The spindle of a brushless outer-rotor motor turns at up to 19,400 rpm and carries a propeller with 11 N of thrust and 0.18 N·m. All heights are from the motor's foot. Two bearings, 4 × 9 × 4 mm, lie at 2.5 to 6.5 and 12 to 16 mm; their inner rings are 5.6 mm across, and the spindle must lift out of them by hand. An M2 screw with a washer retains it from below. The rotor's cap has a 5 mm bore from 19.5 to 23 mm and must never slip. The propeller sits on the cap at 23 mm, with a 5.1 mm bore and a hub 5 to 8 mm high, under an M5 lock nut 7.1 mm high. 800 are made a year.

Two fits on one axis decide how this is made. I turn it from 420 stainless steel, harden it, then grind journal and cap seat in one holding so that they run true.

The journal is 3.992 mm, a sliding fit in the bearings. Above it, a 5.4 mm length rests on the upper inner ring without touching the shield. With the washer on, 0.1 mm of end play remains.

The cap is pressed on a 5.03 mm seat, against a 7.5 mm collar. The propeller nut squeezes hub and cap onto that collar, so the clamp never reaches the bearings.

The M5 thread starts at 27.5 mm. A 5 mm hub puts the nut at 28 mm, and an 8 mm hub puts its top at 38.1, just under the shaft's end at 38.5. The M2 thread is 7 mm deep. A 2 mm bore, 10 mm deep, enters from the top.

The part in CadQuery (millimetres):

```python
"""Shaft."""

import cadquery as cq

BEARING_BORE = 4
BEARING_W = 4
BEARING_Z = (2.5, 12)
TUBE_TOP = BEARING_Z[1] + BEARING_W
ROOF_Z = 19.5
PROP_Z = 23
SHAFT_D = 5
SHAFT_PRESS = 0.03
SHAFT_TOP = 38.5
SHAFT_BORE, SHAFT_BORE_DEPTH = 2, 10
JOURNAL_D, END_PLAY = BEARING_BORE - 0.008, 0.1  # g5: it slides through the bearings, and the bell lifts off when the end screw is out
SHAFT_FOOT = BEARING_Z[0] - END_PLAY
SPACER_D, COLLAR_D, COLLAR_H, END_TAP_DEPTH = 5.4, 7.5, 1, 7
LEAD_IN = 0.3

foot, collar, c = SHAFT_FOOT, ROOF_Z - COLLAR_H, LEAD_IN
journal, seat = JOURNAL_D / 2, (SHAFT_D + SHAFT_PRESS) / 2

shaft = (
    cq.Workplane("XZ")
    .polyline([
        (0, foot + END_TAP_DEPTH), (1, foot + END_TAP_DEPTH), (1, foot), (journal - c, foot), (journal, foot + c), (journal, TUBE_TOP), (SPACER_D / 2, TUBE_TOP), (SPACER_D / 2, collar),
        (COLLAR_D / 2, collar), (COLLAR_D / 2, ROOF_Z), (seat, ROOF_Z), (seat, PROP_Z), (SHAFT_D / 2, PROP_Z), (SHAFT_D / 2, SHAFT_TOP - 0.5), (SHAFT_D / 2 - 0.5, SHAFT_TOP), (0, SHAFT_TOP)])
    .close()
    .revolve(360, (0, 0), (0, 1))
    .faces(">Z")
    .workplane(origin=(0, 0, SHAFT_TOP))
    .hole(SHAFT_BORE, SHAFT_BORE_DEPTH)
)

result = shaft
```
